The upper bar of a robot's folding camera arm is a milled channel with the camera lead lying in it. It needs a lid, so that the lead can be laid in from the side and nothing can catch on it afterwards.

All sizes are from the bar's driven pivot, along its centre line.
- The bar is 38 mm high. Round the pivot it widens to a hexagon, 46 mm across its upper and lower flats.
- The channel is up to 31 mm wide and must be covered to 492 mm. Round the pivot it opens into a round recess, 40.6 mm across, which must be covered too.
- M3 threads, 8 mm deep, at 42, 272 and 478 mm, 14.3 mm above and below the centre line.
- At 520 mm a round cap of 17 mm radius turns against the bar.
- The arm passes close to cabinets and is handled in service: no raised heads, no sharp edges.
- It carries no load. 80 a year.

A flat plate is enough, since the lid carries nothing. I cut it by laser from 2.5 mm 5052 sheet. The thickness comes from the screws: an M3 countersunk head needs about 1.7 mm, so it lies flush and still has metal under it.

The outline follows the bar, hexagon included, so no edge overhangs to catch. It ends square at 498 mm. That covers the channel and leaves 5 mm to the turning cap at 520. The two corners there are rounded to 2 mm: left sharp they would scratch a hand, and a chamfer along the face doesn't take away their points.

Six screws in three pairs hold it, 230 and 206 mm apart, at the threads the bar offers. The holes are drilled and countersunk in a jig after cutting, because a laser cannot cut the cone.

At 524 mm the lid is too long for our 300 mm tumbler. A light chamfer on the mill breaks the outer edge instead, and then it is anodised black. Near the pivot the lid has no openings. The round recess reaches 20.3 mm from the pivot, so even a slot whose inner side passes at 18.8 mm would leave a gap of 1.5 mm where the lid must cover.

The part in CadQuery (millimetres):

```python
"""Upper bar cover."""

import math
import cadquery as cq

SIDES = (1, -1)
CLEARANCE = {3: 3.4, 4: 4.5, 5: 5.5, 6: 6.6}
BAR_L = 520
UPPER_BAR = (38, 26)
BAR_COVER_T = 2.5
BAR_COVER_STATIONS = (42, 272, 478)


def prism(points, height):
    """A polygon, extruded; the third number of a point rounds that corner."""
    body = cq.Workplane("XY").polyline([point[:2] for point in points]).close().extrude(height)
    for x, y, r in points:
        body = body.edges("|Z").edges(cq.selectors.NearestToPointSelector((x, y, height / 2))).fillet(r)
    return body


def both_edges(points):
    """Half an outline, and its mirror image across y = 0."""
    return [*points, *[(p[0], -p[1], *p[2:]) for p in reversed(points) if p[1]]]


def bar_screws(height):
    return [(x, side * (height / 2 - 4.7)) for x in BAR_COVER_STATIONS for side in SIDES]


def bar_outline(height, hub, far_end):
    """A bar with a hexagonal hub of that size across flats; its far end is given as half an outline."""
    return both_edges([*bar_hub(height, hub), *far_end])


def bar_hub(height, hub):
    return [(-hub / math.sqrt(3), 0, 3), (-hub / math.sqrt(12), hub / 2, 3), (hub / math.sqrt(12), hub / 2, 5), (hub * 0.62, height / 2, 10)]


UPPER_COVER_END = BAR_L - 22


def make_bar_cover(height, plan):
    return (
        prism(plan, BAR_COVER_T)
        .faces(">Z")
        .workplane(origin=(0, 0, BAR_COVER_T))
        .pushPoints(bar_screws(height))
        .cskHole(CLEARANCE[3], 2 * 1.12 * 3, 90)
    )


# the far corners are rounded by 2, for the hand
result = make_bar_cover(UPPER_BAR[0], bar_outline(UPPER_BAR[0], 46, [(UPPER_COVER_END, UPPER_BAR[0] / 2, 2)]))
```
